This link joins a spacecraft's left solar wing to its wall bracket. The wing first swings 90 degrees outboard about y, then turns 90 degrees about x.

Datum: where both axes cross; x along the stowed wing, z outboard.
- Bracket: 3 mm pin on y, between lugs at y = -15 and 5. Swing spring, 5.3 mm outside, at y = -12.2 to -4.2; its bed reaches x = 5.2 below z = -2.65. Stop face at x = -4, up to z = 4.
- Catch: 2 mm sprung pin at y = -1.8, pointing along +x, tip at x = -3.7, travel 1.2.
- Turn shaft: 3.5 mm stub, 5.5 long, shoulder at x = 9. Its 5.3 mm spring ends at x = 17.
- Wing fitting: from x = 17.2. Its finger, at y = 1 to 4, z = 2.65 to 4, must stop at y = -4 after turning.

Stay within z = -4.15 and 5.85. Springs give 23 N mm; rebound puts an estimated 250 N on the catch. Two a year.

Two axes, two stops, two spring beds and a catch meet in about 20 mm, so one milled piece keeps them true to each other. The catch decides the alloy: the knuckle's curve leaves the loaded flank of its notch only 0.96 mm high, and 250 N on 2 x 0.96 mm is 130 MPa, which 7075 bears easily.

Two knuckles of 3.7 mm radius ride on the swing pin, with 0.1 mm of play to each lug and 8.4 mm between them for the swing spring. A web at z = 2.65 to 4 joins them. Its inner face is that spring's bed, and its outer face meets the bracket at 90 degrees. A notch 2.6 mm wide and 1.2 mm deep then receives the catch pin.

The turn shaft is pressed into a reamed 3.5 mm bore at x = 9. Beyond it an L-shaped hood reaches to x = 17. Its floor at z = -2.65 is the turn spring's bed, and its wall at y = -4 stops the wing fitting's finger. The whole part stays within ±4 mm in z.

CAD program (build123d, mm):

```python
"""Left yoke."""

from build123d import *

UP = (0, 0, 1)
AFT = (0, 1, 0)
RIGHT = (1, 0, 0)
LEAD_IN = 0.3
RUN = 0.03
WING_PIN = 3
YOKE_R = 4
WING_BED = 2.65
YOKE_KNUCKLES = ((-14.9, -12.4), (-4, 4.9))
YOKE_FACE = 9
HOOD_END = 17
TURN_SEAT = (3.5, 5.5)
KNUCKLE = YOKE_R - 0.3
CATCH_Y = -1.8
CATCH_NOTCH = 2.6
CATCH_DROP = 1.2


def span(middle, size):
    return middle - size / 2, middle + size / 2


def facing(points, way):
    return [Location(Plane(p, z_dir=way)) for p in points]


def across(axis, level):
    """The sketch plane across an axis: (y, z) across x, (x, z) across y, (x, y) across z."""
    return {"x": Plane.YZ.offset(level), "y": Plane.XZ.offset(-level), "z": Plane.XY.offset(level)}[axis]


def pad(sketch, axis, ends, mode=Mode.ADD):
    """Extrudes a flat sketch between two levels of an axis."""
    way = {"x": RIGHT, "y": AFT, "z": UP}[axis]
    extrude(across(axis, min(ends)) * sketch, abs(ends[1] - ends[0]), dir=way, mode=mode)


def block(x, y, z, r=0, axis="z", mode=Mode.ADD):
    """A rectangle extruded along an axis, with its corners rounded by r."""
    u, v, ends = {"x": (y, z, x), "y": (x, z, y), "z": (x, y, z)}[axis]
    width, height = abs(u[1] - u[0]), abs(v[1] - v[0])
    with BuildSketch() as outline:
        with Locations((sum(u) / 2, sum(v) / 2)):
            RectangleRounded(width, height, r) if r else Rectangle(width, height)
    pad(outline.sketch, axis, ends, mode)


def pocket(x, y, z, r=0, axis="z"):
    block(x, y, z, r, axis, Mode.SUBTRACT)


def holes(points, way, d, depth):
    """Holes into the face that looks toward way."""
    with Locations(*facing(points, way)):
        Cylinder(d / 2, depth, align=(Align.CENTER, Align.CENTER, Align.MAX), mode=Mode.SUBTRACT)


def sinks(points, way, d, small):
    with Locations(*facing(points, way)):
        Cone(small / 2, d / 2, (d - small) / 2, align=(Align.CENTER, Align.CENTER, Align.MAX), mode=Mode.SUBTRACT)


def reamed(points, way, d, depth):
    holes(points, way, d, depth)
    sinks(points, way, d + 2 * LEAD_IN, d)


hand = 1

def y(*sizes):
    return tuple(hand * size for size in sizes)

z, r = (-YOKE_R, YOKE_R), KNUCKLE
with BuildPart() as link:
    with BuildSketch() as knuckle:
        Circle(r)
        with Locations((YOKE_FACE / 2, 0)):
            Rectangle(YOKE_FACE, 2 * r)
    for ends in YOKE_KNUCKLES:
        pad(knuckle.sketch, "y", ends)
    block((1, YOKE_FACE), (YOKE_KNUCKLES[0][0], YOKE_KNUCKLES[1][1]), (WING_BED, YOKE_R))
    block((6.5, YOKE_FACE), (-6, 6), z)
    block((YOKE_FACE, HOOD_END), (-6, 6), (-YOKE_R, -WING_BED))
    block((YOKE_FACE, HOOD_END), y(-6, -YOKE_R), z)
    reamed([(0, YOKE_KNUCKLES[1][1], 0)], AFT, WING_PIN + RUN, YOKE_KNUCKLES[1][1] - YOKE_KNUCKLES[0][0])
    reamed([(YOKE_FACE, 0, 0)], RIGHT, TURN_SEAT[0], YOKE_FACE - 1)
    pocket(span(0, CATCH_NOTCH), span(CATCH_Y, CATCH_NOTCH), (KNUCKLE - CATCH_DROP, YOKE_R), 1.2)

result = link.part
```
